An outer-rotor motor needs a rim that holds its magnets and closes their magnetic circuit. It is also the outside of the joint, which crews handle.

Positions are in mm from the rim's front face.
1. In front it fits an aluminium flange: spigot 73.96 mm across, 3.7 mm long, with an outer edge of 76 mm. From 2.8 mm on, the spigot is slotted.
2. 28 magnets, 15 mm long, lie inside from 2.8 to 17.8 mm; their backs are at radius 36.95 mm.
3. Behind, a stationary lip of radius 36 to 37 mm begins at 19.7 mm. The stationary body, 76 mm across, begins at 20.9 mm. Neither may touch.
4. The outside is flush with flange and body.
5. Peak torque is 2.42 N m.
6. Dry, dusty rooms; 1,000 a year.

The rim must conduct flux, so aluminium is out. Mild steel S235 tube suits, turned and bored in one chucking so the wall stays even, then electrocoated against rust with the 74 mm bore plugged. A coat there, about 0.02 mm a side, would use up the 0.04 mm left for adhesive on the spigot. Dry rooms let the little steel that shows between the magnets stay bare.

- The bore is 74 mm H7: 0.04 mm over the spigot and 0.05 mm behind each magnet, both for adhesive.
- With 76 mm outside, the wall is 1.0 mm. It is saturated: half of a 5.6 mm wide magnet at about 0.9 T sends 2.5 T mm along it, which would take 2.5 T, and mild steel saturates at about 2 T. Some flux therefore strays outside, which costs torque and draws steel dust. This is accepted because the wall can't grow outward past its neighbours.
- The bond on the unslotted spigot is about 2.5 mm long. 2.42 N m at 37 mm radius is 65 N over 580 mm², or 0.11 MPa.
- Length is 20.5 mm, which leaves a 0.4 mm running gap and covers the stationary lip by 0.8 mm.
- Over the last 2.2 mm the bore opens to 74.8 mm, for 0.4 mm beside the lip. At 74 mm it would rub. The magnets end before this.

The part in CadQuery (millimetres):

```python
"""Rotor ring. Steel back iron of the magnets."""

import cadquery as cq

BODY_D = 76
RING_LENGTH = 20.5
SEAM = 0.15  # chamfer on each side of a seam
LEAD_IN = 0.3
BODY_R = BODY_D / 2
RING_BORE = 74
SKIRT_BORE, SKIRT = 74.8, 2.2  # the ring is thinner beyond the magnets

bore, skirt = RING_BORE / 2, SKIRT_BORE / 2
ring = (
    cq.Workplane("XZ")
    .polyline([
        (bore + LEAD_IN, 0),
        (BODY_R, 0),
        (BODY_R, RING_LENGTH),
        (skirt, RING_LENGTH),
        (skirt, RING_LENGTH - SKIRT),
        (bore, RING_LENGTH - SKIRT - (skirt - bore)),
        (bore, LEAD_IN),
    ])
    .close()
    .revolve(360, (0, 0, 0), (0, 1, 0))
    .edges(cq.selectors.RadiusNthSelector(-1))
    .chamfer(SEAM)
)

result = ring
```
